Our microscope has a fine focus knob at each end of one thin steel shaft, 2.97 mm across. One turn lifts the objective by 0.2 mm, and the user should be able to read 2 µm.

Each knob sits in a round recess in the coarse knob's end, 46 mm wide at its floor and 5.2 mm deep. The rim around the recess has an index line. Measured from that floor, the shaft's end stands at 15.2 mm. Keep 0.7 mm free above the floor for a curved spring washer 9 mm across. The coarse and fine knobs turn separately and must not rub.

Turning takes under 10 N mm, done with finger and thumb, often in gloves wiped with ethanol. Two per instrument makes 800 a year.

Reading 2 µm from 0.2 mm a turn needs 100 marks. On a 45 mm dial they are 1.4 mm apart at the rim, far enough to read by eye, and every tenth is longer. The dial clears the recess by 0.5 mm all round. At 4 mm thick, with the knob 0.7 mm off the floor, its marked face lies 0.5 mm below the rim and its index line.

The grip is 27 mm across with 20 shallow flutes, 0.5 mm deep, enough for a few N mm in gloves. The knob is 19 mm long in all.

A blind 3 mm hole, 15 mm deep, takes 14.5 mm of shaft, so the end face stays closed. An M3 set screw 9 mm up holds it; at that height the key passes clear of the coarse knob's rim.

It is turned from 6061. Flutes and marks are milled in one further set-up, then the knob is anodised black. Anodising alone leaves the marks, 0.3 mm wide and 0.15 mm deep, black on black, and 2 µm can't be read by eye. So they are then filled with white epoxy paint, which stands up to wiping with ethanol, and wiped flush. The index line is a groove in the coarse knob's black rim, 0.6 mm wide and 0.4 mm deep, and is just as hard to see. The coarse knob's designer is asked to have it filled white too.

The part in build123d (millimetres):

```python
"""Fine knob. z = 0 is its underside, 0.7 mm above the recess's floor, and the grip points up.
FINE_AT (the underside) and FINE_END (the shaft's end) are measured from the shaft's middle."""

from build123d import *

LOW = (Align.CENTER, Align.CENTER, Align.MIN)
FLUTE_D, FLUTE_OUT = 4, 1.5  # grip flutes, and how far their centres lie outside the rim
FINE_D = 3
FINE_AT = 89.5
FINE_END = 104
DIAL_D, DIAL_T, GRIP_D, FINE_L, FINE_FLUTES, TICKS, TICK_DEEP = 45, 4, 27, 19, 20, 100, 0.15
FINE_SET = 9
FINE_KNOB = ([(DIAL_D, 0), (DIAL_D, DIAL_T), (GRIP_D, DIAL_T), (GRIP_D, FINE_L - 1), (GRIP_D - 2, FINE_L)], [])


def turned(outside, bore=()):
    """A round piece. A bore that ends on diameter 0 is blind."""
    first, last = outside[0][1], outside[-1][1]
    inside = [*bore, (0, last)] if bore and bore[-1][0] == 0 else bore or [(0, first), (0, last)]
    with BuildPart() as piece:
        with BuildSketch(Plane.XZ):
            Polygon(*[(d / 2, z) for d, z in dict.fromkeys([*outside, *inside[::-1]])], align=None)
        revolve(axis=Axis.Z)
    return piece.part


def drilled(d, depth, tap=0, tapped=0):
    """A hole down from z = 0, with the drill's point, tapped to a depth if tap is given."""
    mouth = [(tap, -tapped), (tap, 0)] if tap else []
    return turned([(0, -depth - 0.3 * d), (d, -depth), (d, -tapped), *mouth])


def facing(at, way):
    return Plane(at, z_dir=way).location


def tick_start(k):
    return DIAL_D / 2 - (4.5 if k % 10 == 0 else 2.2)


with BuildPart() as knob:
    add(turned(*FINE_KNOB))
    with Locations((0, 0, DIAL_T + 1)):
        with PolarLocations(GRIP_D / 2 + FLUTE_OUT, FINE_FLUTES):
            Cylinder(FLUTE_D / 2, FINE_L, align=LOW, mode=Mode.SUBTRACT)
    ticks = []  # filled with white epoxy paint after anodising
    for k in range(TICKS):
        with BuildPart(mode=Mode.PRIVATE) as tick:
            with BuildSketch(Plane.YZ.offset(tick_start(k))):
                Polygon((0, DIAL_T - TICK_DEEP), (2 * TICK_DEEP, DIAL_T + TICK_DEEP), (-2 * TICK_DEEP, DIAL_T + TICK_DEEP), align=None)
            extrude(amount=5)
        ticks.append(Rot(0, 0, 360 * k / TICKS) * tick.part)
    add(ticks, mode=Mode.SUBTRACT)
    with Locations(Rot(180, 0, 0)):
        add(drilled(FINE_D, FINE_END - FINE_AT + 0.5), mode=Mode.SUBTRACT)
    with Locations(facing((0, 0, FINE_SET), (0, 1, 0))):
        Cylinder(1.5, GRIP_D, align=LOW, mode=Mode.SUBTRACT)

result = knob.part
```
